Fixed housing under a turning camera head. Datum: pan axis, foot at z = 0; x forward, mm.

- Below: a plate at z −2 with M5 threads 88 from the axis at 45 degrees, and a 3 mm foam gasket to be squeezed to 2. Screws go in from above.
- Bearing housing: flange 66 across with its top at z 76, and four 3.2 holes on a 56 circle. Its bearings, 37 across, end flush with that top, and the roof must hold them down.
- Motor plate and slip-ring plate, tops at z 40: holes at (−50.3, ±34) and (0, ±46), screwed from below.
- Turning fork: floor at z 89; its skirt, radius 70 to 78, ends at z 85. Its spindle, 28.6 across, passes through the roof; the heads of the spindle's screws turn within 25 of the axis and reach down to z 83.6.
- A 6 mm sensor at x 58, tip at z 87.
- Load: a 200 N pull at z 214.
- Dripping water. 60 a year.

Posts, screw channels and a centring ring in one shell would need a costly mould. At 60 a year I print it in PA12 and paint it.

The shell tapers from 190 mm at the foot to 158 at the top, with walls of roughly 4 to 5 mm above the foot. The roof is 8 mm thick, so the bearing housing's screws get 7 mm pilots without breaking through. A ring under the roof centres the flange. Four 10 mm posts hang down to z 40 for the two plates.

Ribs with open channels let the M5 screws in from above. Under each hole a 2 mm stop meets the plate, so tightening can't crush the gasket. On the roof a dam, 4 mm high and 1 mm inside the fork's skirt, turns water back.

The pull gives 200 × 0.138 = 28 N m at the flange. In the worst direction one screw holds most of it, 28 + 33 = 61 mm from the flange's far edge, with up to 450 N. Threads cut in nylon are the weak spot, and their pull-out is to be tested.

The part in FreeCAD (millimetres):

```python
"""Head base."""

import FreeCAD as App
import Part
from FreeCAD import Vector
from math import cos, radians, sin

PLATE = 3.04
WALL = 3
BASE_D = 190
BASE_TOP_D = 158
BASE_H = 84
BASE_SCREW_R = 88
BASE_GAP, BASE_SLOT, BASE_SLOT_Z, BASE_SLOT_ANGLE = 2, (28, 5), 14, 191  # the gasket under the foot, and the recess behind
BASE_STOP_D = 9
FORK_D = 156
FORK_FLOOR = (89, 97)
BASE_RIB = (17, 11, 2.5)
PAN_BEARING_Z = 62
PAN_PLATE_Z = 37
PAN_MOTOR_X = -50.3
PAN_PCD = 56
MOTOR_POST_Y = 34
RING_POST_Y = 46
PAN_HOME_R = 58
MAGNET = (6, 3)
SIDES = (1, -1)
UP = Vector(0, 0, 1)


def two(x, y=0):
    return [(x, y), (-x, -y)]


def circle_of(pcd, count=4, start=45):
    return [(pcd / 2 * cos(radians(start + k * 360 / count)), pcd / 2 * sin(radians(start + k * 360 / count))) for k in range(count)]


def outline(points, y=0):
    """A closed face drawn in x and z."""
    corners = [Vector(x, y, z) for x, z in points]
    return Part.Face(Part.makePolygon(corners + corners[:1]))


def pad(points, width):
    """An outline in x and z, extruded to a width centred on y = 0."""
    return outline(points, width / 2).extrude(Vector(0, -width, 0))


def turned(points):
    """An outline of radii and heights, revolved about z."""
    return outline(points).revolve(Vector(0, 0, 0), UP, 360)


def boss(points, d, z, height):
    return [Part.makeCylinder(d / 2, height, Vector(x, y, z)) for x, y in points]


def at_screws(shape):
    """Four copies of a shape drawn along +x, one at each base screw."""
    return [shape.rotated(Vector(0, 0, 0), UP, 45 + 90 * k) for k in range(4)]


def screw_boss(d, z, height):
    return at_screws(Part.makeCylinder(d / 2, height, Vector(BASE_SCREW_R, 0, z)))


PAN_TOP = PAN_BEARING_Z + 14
MOTOR_POSTS, RING_POSTS = [(PAN_MOTOR_X, s * MOTOR_POST_Y) for s in SIDES], two(0, RING_POST_Y)

r, top, (rib, channel, proud) = BASE_D / 2, BASE_TOP_D / 2, BASE_RIB
posts, foot, shoulder = MOTOR_POSTS + RING_POSTS, (r - 3, 10), (top, BASE_H - 4)
post_z = PAN_PLATE_Z + PLATE

base = turned([(0, 0), (r, 0), (r, 7), foot, shoulder, (top, BASE_H), (0, BASE_H)])
base = base.rotated(Vector(0, 0, 0), UP, 45)  # the seam lies under a rib

# a rib with a channel over each screw
ribs = pad([(top - 4, 7), (foot[0] + proud - 0.5, 7), (foot[0] + proud - 0.5, foot[1]), (top + proud, shoulder[1]), (top - 4, BASE_H - 1)], rib)
channels = pad([(foot[0] - 2, 14), (r + 5, 14), (r + 5, BASE_H), (top - 1.5, BASE_H)], channel)
base = base.multiFuse(at_screws(ribs)).removeSplitter()
base = base.cut(at_screws(channels))

cavity = turned([(0, 0), (r - 6, 0), (top - WALL, PAN_TOP), (0, PAN_TOP)])
centring = turned([(33.15, PAN_TOP), (33.15, PAN_TOP - 2), (33.65, PAN_TOP - 2.5), (37, PAN_TOP - 2.5), (37, PAN_TOP)])  # centres the pan housing
cavity = cavity.cut(screw_boss(22, 0, PAN_TOP) + boss(posts, 10, post_z, 40) + [centring])
base = base.cut(cavity)

dam = turned([(FORK_D / 2 - x, z) for x, z in ((12, BASE_H), (9, BASE_H), (9, FORK_FLOOR[0] - 1), (12, FORK_FLOOR[0] - 1))])  # a dam behind the fork's skirt
stops = screw_boss(BASE_STOP_D, -BASE_GAP, BASE_GAP)
base = base.multiFuse([dam] + stops).removeSplitter()

base = base.cut(screw_boss(channel - 0.5, 14, BASE_H))
base = base.cut(screw_boss(5.5, -BASE_GAP, 14 + BASE_GAP))

# the recess lies on the slope; its x runs across, y up the slope
slot = Part.makeBox(BASE_SLOT[0], BASE_SLOT[1], WALL, Vector(-BASE_SLOT[0] / 2, -BASE_SLOT[1] / 2, -WALL / 2))
slot = slot.makeFillet(2, [e for e in slot.Edges if abs(e.Length - WALL) < 1e-6])
a, b = Vector(foot[0], 0, foot[1]), Vector(shoulder[0], 0, shoulder[1])
across, slope = Vector(0, 1, 0), b - a
seat = App.Placement(a + slope * ((BASE_SLOT_Z - a.z) / slope.z), App.Rotation(across, slope, across.cross(slope), "ZXY"))
turn = App.Placement(Vector(0, 0, 0), App.Rotation(UP, BASE_SLOT_ANGLE))
base = base.cut(slot.transformed((turn * seat).toMatrix()))

base = base.cut(boss(posts, 2.6, post_z, 12))
base = base.cut(boss(circle_of(PAN_PCD), 2.2, PAN_TOP, 7))
base = base.cut(Part.makeCylinder(33 / 2, BASE_H - PAN_TOP, Vector(0, 0, PAN_TOP)))
base = base.cut(Part.makeCylinder(51 / 2, 2.5, Vector(0, 0, BASE_H - 2.5)))
base = base.cut(Part.makeCylinder((MAGNET[0] + 0.2) / 2, 14, Vector(PAN_HOME_R, 0, FORK_FLOOR[0] - 2 - 14)))

result = base.removeSplitter()
Part.show(result)
```
